Design the housing of a drone's stabilised camera. It turns with the pitch motor and protects module and lens.

Datum: where the gimbal's axes meet; x forward, y left.
- Pitch motor's output face at y -8: three M1.6 threads at radius 6; a harness 1.9 mm thick comes out of its shaft and passes a 4 mm bush.
- Camera module: 13.6 mm square seen from the front, centred at y 3.5, from x -6 to 3, with a board that reaches y 11.8. It goes in from the left.
- Lens on the module's axis: 13.2 mm across at x 8 and 13.6 at x 14, fitted from the front.
- The left end is closed later by a separate cap.
- The module gives off about 0.5 W.
- Light and stiff; knocks in handling; dry outdoor air.
- 100,000 a year.

A barrel round the pitch axis keeps its outline as it tilts, so it needs the least room. It is 22 mm across and 22 mm long, from y -8 to 14, and open on the left for the module. A 16 mm snout carries the lens forward to x 14.3.

Aluminium A380, die cast, is stiff at thin walls and spreads the module's heat. The wall goes from 2.1 mm at the floor to about 1.3 mm at the rim, and that taper lets the inner slide out. Twenty-four slots, in two rows above and two below, let air through and are cast with the rest.

The floor is 1.8 mm thick and takes three countersunk screws into the motor, and the harness through a 4 mm hole. Three pads rise from it to y -3.3, where the module's side comes to rest.

The snout's bore widens forward by 2° a side, from 13.4 mm where it leaves the barrel's hollow. It follows the lens's own taper, draws cleanly off its slide and leaves about 0.19 mm of space a side. The lens needs that space as cast: the pads set the module and with it the lens, and pads and bore come from different slides, whose places can differ by 0.1 mm. A bore 0.3 mm narrower would leave only about 0.04 mm a side, and the lens might jam. The snout's wall is still 1 mm thick at its mouth.

The part in CadQuery (millimetres):

```python
"""Camera case."""

import math
import cadquery as cq

CAST_DRAFT = 3  # degrees, inside faces of die castings
CAMERA_R, CAMERA_Y, LENS_Y, LENS_R, LENS_REACH = 11, (-8, 14), 3.5, 8, 14.3
VENT_PITCH, VENT_COUNT = 2.9, 6
GM_SCREW_R = 6
GM_SCREWS = (30, 150, 270)
CUP_FLOOR = 1.8
CABLE_HOLE = 4
MODULE_HALF = 6.8

ALONG_Y = cq.Plane((0, 0, 0), (0, 0, 1), (0, 1, 0))  # outlines in (z, x)


def tan(degrees):
    return math.tan(math.radians(degrees))


def polar(r, degrees):
    return r * math.cos(math.radians(degrees)), r * math.sin(math.radians(degrees))


def prism(x0, x1, y0, y1, r, z0, z1, draft, at="XY"):
    """A rounded rectangle at z0, drawn to z1 with its walls leaning out by draft."""
    sections = []
    for z, grow in ((z0, 0), (z1, abs(z1 - z0) * tan(draft))):
        section = cq.Sketch().rect(x1 - x0 + 2 * grow, y1 - y0 + 2 * grow).vertices().fillet(r + grow)
        sections.append(section.moved(cq.Location(cq.Vector((x0 + x1) / 2, (y0 + y1) / 2, z))))
    return cq.Workplane(at).placeSketch(*sections).loft(ruled=True)


def motor_holes():
    """Holes for three ISO 7046 M1.6 screws and the cable, through the floor."""
    face = CAMERA_Y[0]
    head = face + CUP_FLOOR
    seat = (
        cq.Workplane("ZY")
        .polyline([(0, face - 1), (0.9, face - 1), (0.9, head - 0.95), (1.8, head - 0.05), (1.8, head + 0.2), (0, head + 0.2)])
        .close()
        .revolve(360, (0, 0, 0), (0, 1, 0))
    )
    holes = []
    for a in GM_SCREWS:
        z, x = polar(GM_SCREW_R, a)
        holes.append(seat.translate((-x, 0, z)).val())
    cable = cq.Workplane(ALONG_Y).workplane(offset=face - 1).circle(CABLE_HOLE / 2).extrude(CUP_FLOOR + 1.2)
    return cq.Workplane("XY").newObject([*holes, cable.val()])


def vents():
    """Two rows of slots above the camera and two below."""
    ys = [CAMERA_Y[1] - 2.6 - VENT_PITCH * k for k in range(VENT_COUNT)]
    return cq.Workplane("XY").newObject([
        prism(x0, x1, y - 0.7, y + 0.7, 0.5, s * z, s * 13, CAST_DRAFT).val()
        for y in ys
        for s in (1, -1)
        for x0, x1, z in ((-2, 3.5, 8), (-7.2, -4.6, 5))
    ])


def camera_room(grow=0.0):
    y0, y1 = CAMERA_Y
    floor = y0 + CUP_FLOOR - grow
    return (
        cq.Workplane("ZY")
        .polyline([(0, floor), (CAMERA_R - 2.1 + grow, floor), (CAMERA_R - 1.3 + grow, y1 + 1), (0, y1 + 1)])
        .close()
        .revolve(360, (0, 0, 0), (0, 1, 0))
        .faces("<Y")
        .edges()
        .fillet(0.8)
    )


def make_camera_case():
    y0, y1 = CAMERA_Y
    case = cq.Workplane(ALONG_Y).workplane(offset=y0).circle(CAMERA_R).extrude(y1 - y0).faces("<Y").edges().fillet(0.4)
    lens = cq.Workplane("YZ", origin=(0, LENS_Y, 0)).circle(LENS_R).extrude(LENS_REACH).faces(">X").edges().fillet(0.6)
    case = case.union(lens).cut(camera_room())

    seats = [(4.2, 6.4, 0, 9), (-6.4, -4.2, 0, 9), (-2.6, 2.6, -5.4, -3.3)]  # for the camera module
    for seat in seats:
        block = prism(*seat, 0.6, LENS_Y - MODULE_HALF, y0 + 1, CAST_DRAFT, at=ALONG_Y)
        case = case.union(block.intersect(camera_room(0.5)))

    # the bore clears the lens by 0.19 a side, as another slide forms the seats
    depth = LENS_REACH + 1 - 3
    bore = cq.Solid.makeCone(13.2 / 2, 13.2 / 2 + depth * tan(2), depth, cq.Vector(3, LENS_Y, 0), cq.Vector(1, 0, 0))
    return case.cut(cq.Workplane(obj=bore)).cut(vents()).cut(motor_holes())


result = make_camera_case()
```
